A small line laser on the side of a machine's ram shows the operator where the head will work. Design its holder.

- Datum: a point on the ram's flat side; y is level, with −y the front, and z is up.
- The ram has two M6 threads at y = ±25, z = −40. A cable hole is at y = 35, z = 45.
- The laser weighs 130 g and measures 30 mm out from the ram, 34 mm high and 85 mm along y. It lies from y = 10 to −75, centred at z = 45.
- Two M4 threads in its outer side are at y = −35 and −5, z = 45.
- Its beam leaves downward at y = −65 and must stay free.
- Chips fly, and parts are lifted past.
- Quantity: 20 a year.

The laser's threads are on its outer side, so the holder has to reach round it. A Z-shaped sheet does this with two bends: a lower leaf on the ram, a 36 mm step outward, and an upper leaf outside the laser. The laser then sits between leaf and ram, 3 mm off the ram, and the leaf shelters its outer side from knocks over all 85 mm. If the leaf ended with the step at y = −55, the front 20 mm with the window would stand out bare, and a lifted part could strike them. So the upper leaf runs on to y = −78, 3 mm past the laser's end, from z = 28 upward only, so that nothing comes below the window. From below, the window stays open for its beam.

The piece is 133 mm long in all; its step and lower leaf are 110 mm long and end at y = −55. The beam at y = −65 passes in front of the step. Toward the rear it covers the cable where it leaves the ram.

3 mm S235 is ample for 130 g. It is laser-cut with its holes, 6.6 mm for the ram and 4.5 mm for the laser, then bent and painted.

The part in build123d (millimetres):

```python
"""Pointer bracket."""

from build123d import *

X = Vector(1, 0, 0)
BOTH = (-1, 1)


def grid(us, vs):
    return [(u, v) for u in us for v in vs]


def either(*values):
    return [s * v for v in values for s in BOTH]


CLEAR = {3: 3.4, 4: 4.5, 5: 5.5, 6: 6.6, 8: 9, 10: 11, 12: 13.5, 16: 17.5, 20: 22}
POINTER_BRACKET = (36, 110, 150)
POINTER_GUARD = (-78, 28)  # the upper leaf's front end, and its lower edge beside the laser's window
POINTER_SCREWS = grid(either(25), [-40])


def boss(d, points, way, length, mode=Mode.ADD):
    with Locations(*[Plane(p, z_dir=way) for p in points]):
        Cylinder(d / 2, length, align=(Align.CENTER, Align.CENTER, Align.MIN), mode=mode)


def holes(d, points, way, depth):
    boss(d, points, way, depth, Mode.SUBTRACT)


def on_x(x, points):
    return [(x, y, z) for y, z in points]


def folded(plane, path, t):
    """The section of a bent sheet round its middle line, with an inner radius of one thickness."""
    with BuildSketch(plane) as sketch:
        with BuildLine():
            FilletPolyline(*path, radius=1.5 * t)
        trace(line_width=t)
    return sketch.sketch


out, deep, high = POINTER_BRACKET
end, low = POINTER_GUARD
with BuildPart() as piece:
    extrude(folded(Plane.XZ, [(1.5, -high / 2), (1.5, 0), (out - 1.5, 0), (out - 1.5, high / 2)], 3), amount=deep / 2, both=True)
    with Locations((out - 3, end, low)):  # the upper leaf runs on past the laser's end
        Box(3, -deep / 2 - end, high / 2 - low, align=(Align.MIN,) * 3)
    holes(CLEAR[6], on_x(0, POINTER_SCREWS), X, 3)
    holes(CLEAR[4], on_x(out, grid((-35, -5), [45])), -X, 3)

result = piece.part
```
